Seal wanted between the base and the cover of a cast terminal box, against splashed water and coolant. The box sits on the side of a motor, and the base's rim faces outward and 20 degrees down.

The two flat rims are 69 mm wide and 100 mm long. At the four corners they widen into round ears of 10 mm, centred 60 mm apart across and 90 mm along. The base's opening is about 60 x 83 mm, the cover's about 62 x 90 mm with its corners cut off round the ears. On each ear of the base stands a metal land, 7.3 mm across at its root and 6 mm at its top, that carries the cover and sets the gap between the rims at 1.5 mm. Cover and base earth each other there, so the lands must stay clear. Four M4 screws, tightened to 1.2 N m, close the cover, and customers open it on site, so the seal should stay in place by itself. Quantity: 3,000 a year.

Because the lands fix the gap, squeeze depends only on the sheet's thickness. I choose 1.8 mm, which the 1.5 mm gap presses by a sixth. Soft nitrile of about 50 Shore seals at that without holding the cover off its lands, and it stands coolant.

The outline follows the rims. Four 7.4 mm holes fit round the roots of the lands with hardly any play. They keep rubber out of the earth contact and centre the gasket, but they don't hold it while the cover is off: the lands taper, stand 0.3 mm lower than the sheet is thick, and face downward, so a plain gasket can drop off. I therefore order the sheet with an acrylic adhesive backing on one face, which sticks the gasket to the base's rim, wiped free of grease first. The adhesive film is 0.05 mm thick and counts in the 1.8 mm, so the squeeze stays at a sixth.

The window is 59 x 82 mm, which leaves strips 5 mm wide along the sides. The cover's rim presses the outer 3 to 4 mm of them. The window's corners have a radius of 8 mm, so about 3 mm of rubber remains between window and holes. The weakest place is the 1.3 mm outside each hole, but the seal line runs on the inner side.

A flat piece like this is die-cut from sheet with a simple steel-rule tool.

The part in build123d (millimetres):

```python
"""Terminal gasket."""

from build123d import *

RIM_W = 69
EAR_D = 10
EAR_PITCH = (60, 90)
GASKET_T = 1.8  # with the adhesive film on the face toward the base
GASKET_WINDOW = (59, 82, 8)
COVER_LAND_HOLE = 7.4
EARS = [(x * EAR_PITCH[0] / 2, y * EAR_PITCH[1] / 2) for x in (-1, 1) for y in (-1, 1)]


def rim_outline(inset=0):
    """Narrow along the sides; at top and bottom a bar runs straight from ear to ear."""
    with BuildSketch() as rim:
        Rectangle(RIM_W - 2 * inset, EAR_PITCH[1])
        with GridLocations(1, EAR_PITCH[1], 1, 2):
            SlotCenterToCenter(EAR_PITCH[0], EAR_D - 2 * inset)
        fillet(rim.vertices().filter_by(lambda corner: abs(corner.X) > EAR_PITCH[0] / 2 + 1), EAR_D / 2 + inset)
    return rim.sketch


with BuildPart() as gasket:
    with BuildSketch():
        add(rim_outline())
        with Locations(*EARS):
            Circle(COVER_LAND_HOLE / 2, mode=Mode.SUBTRACT)
        RectangleRounded(*GASKET_WINDOW, mode=Mode.SUBTRACT)
    extrude(amount=GASKET_T)

result = gasket.part
```
